80,000 a year: the outer side wall for a track wheel on a pool cleaner's roller. Without it the track would walk off the wheel's open end.

Measure from the wheel's axis and from the end face of its rim. The wheel is acetal. Its rim has a bore of 51 mm, 2.9 mm deep, open at the end face. The track's band lies between radii of 30 and 33 mm, and its lugs reach 38 mm. A fixed 22 mm axle bush comes through the middle, and a fixed hub, 30 mm across, faces the wheel 3.3 mm beyond the rim. The pool's floor is 43 mm from the axis.

Water must flow in and out of the roller through five 7 mm holes in the wheel, evenly spaced at a radius of 18.5 mm. The flange turns with the wheel at 55 rpm, in sand and chlorinated water, and must never come loose. It is not serviced separately.

The rim can't have this wall moulded on: the track's tooth gaps are drawn out through that end. So the flange is its own acetal moulding, joined for good.

It must never come loose and is never serviced, so I weld it ultrasonically and use no screws. A spigot 2.8 mm deep enters the 51 mm bore with 0.35 mm a side and centres the flange. At its root a band 1.2 mm long is 0.2 mm a side too large; that band melts as it is pressed in and makes a shear joint all round. Acetal to acetal welds well.

The disc is 3 mm thick, which leaves 0.3 mm to the fixed hub, and 75 mm across. It stands 4.5 mm above the back of the track's band, enough to hold the track's edge, and stays 5.5 mm off the floor. The edge toward the track is chamfered to lead it back in. The middle hole, 23.2 mm, clears the bush. Five 7 mm holes line up with the wheel's.

The model, in CadQuery:

```python
"""Wheel flange. The wheel's axis is z; the end face of its rim lies at z = 204, and the disc stands beyond it, toward +z."""

import cadquery as cq

WALL = 3
WHEEL_VENT_D, WHEEL_VENT_R, SPOKES = 7, 18.5, 5
WHEEL_END_W, FLANGE_R, RIM_BORE = 204, 37.5, 51
WELD_BITE, WELD_L = 0.2, 1.2  # the flange's shear joint: its interference a side, and its length
BUSH_D = 22


def make_wheel_flange():
    """The spigot's tip finds the wheel's rim, and the band at its root is welded into it."""
    z, r, band, bore = WHEEL_END_W, RIM_BORE / 2 - 0.35, RIM_BORE / 2 + WELD_BITE, BUSH_D / 2 + 0.6
    flange = (
        cq.Workplane("XZ")
        .polyline([(bore, z), (r - 2, z), (r - 1.9, z - 2.8), (r - 0.4, z - 2.8), (r, z - 2.4), (r, z - WELD_L - 0.3), (band, z - WELD_L), (band, z),
                   (FLANGE_R - 2, z), (FLANGE_R, z + 0.8), (FLANGE_R, z + WALL - 0.8), (FLANGE_R - 0.8, z + WALL), (bore + 0.8, z + WALL), (bore, z + WALL / 2)])
        .close()
        .revolve(360, (0, 0, 0), (0, 1, 0))
    )
    vents = (
        cq.Workplane("XY", origin=(0, 0, z))
        .polarArray(WHEEL_VENT_R, 54, 360, SPOKES)
        .circle(WHEEL_VENT_D / 2)
        .extrude(WALL)
    )
    return flange.cut(vents)


result = make_wheel_flange()
```
